Two of these parts, one high and one low, hold a stacker's mast to the truck's bulkhead. The mast must come off for repair.

Dimensions are from the truck's centre plane and the bulkhead's rear face.

- The bulkhead is 8 mm steel, reachable from its front. Stiffening ribs stand behind it, with their inner faces at ±350.
- The mast's side lugs, 12 thick and 92 high, are centred at ±326. They meet this part from behind.
- Hydraulic rams stand 29 behind the bulkhead.
- The load on the forks pulls the upper part backward with 13 kN, half at each lug, and presses the lower one forward as hard.
- At the lower place the outermost screws can be no further out than ±260.
- One drawing should serve both places.
- 400 a year.

With 29 mm before the rams, a flat bar across the truck is the natural shape: S355, 680 × 92 × 20, laser-cut and welded to the lugs. It leaves 9 mm to the rams and 10 to each rib.

The mast has to come off, so the tie is tapped M16 and screws come through the bulkhead from the front. An M16 × 25 has 17 mm left for thread after the 8 mm sheet.

Where the screws stand matters more than their number. At the upper place each lug pulls 6.5 kN at 326. A screw at 308 leaves a lever of 18 mm and about 23 MPa in the bar. If the nearest were at 140, it would be about 240.

The lower tie is only pressed against the bulkhead, so screws at 140 and 260 suffice. Each tie has all six threads, at ±140, ±260 and ±308, and fits either place. A slot of 220 × 52 in the unloaded middle saves 1.7 kg.

The model, in build123d:

```python
"""Mast tie. The bulkhead's rear face is at y = 345, with y to the rear; z = 0 is the tie's lower edge."""

from functools import cache
from build123d import *

DEPTH = 345
PLATE_T = 20
TIE_H = 92
TIE_HALF = 340
TIE_Y = DEPTH + PLATE_T
TIE_BOLT_X = ((140, 260), (140, 308))
TIE_WINDOW = (220, 52)
CUT = Mode.SUBTRACT


def both(points):
    """The points and their mirror images; half an outline becomes a whole one."""
    return [*points, *((-u, v) for u, v in reversed(points))]


def across(y):
    """Sketch plane (x, z) at y; it extrudes to the front."""
    return Plane.XZ.offset(-y)


def area(u0, u1, v0, v1, r=0, mode=Mode.ADD):
    with Locations(((u0 + u1) / 2, (v0 + v1) / 2)):
        if r:
            RectangleRounded(abs(u1 - u0), abs(v1 - v0), r, mode=mode)
        else:
            Rectangle(abs(u1 - u0), abs(v1 - v0), mode=mode)


def holes(d, points):
    with Locations(*points):
        Circle(d / 2, mode=CUT)


@cache
def make_mast_tie():
    with BuildPart() as tie:
        with BuildSketch(across(TIE_Y)):
            area(-TIE_HALF, TIE_HALF, 0, TIE_H)
            with Locations((0, TIE_H / 2)):
                SlotOverall(*TIE_WINDOW, mode=CUT)
            holes(16, both([(x, TIE_H / 2) for x in sorted({*TIE_BOLT_X[0], *TIE_BOLT_X[1]})]))
        extrude(amount=PLATE_T)
    return tie.part


result = make_mast_tie()
```
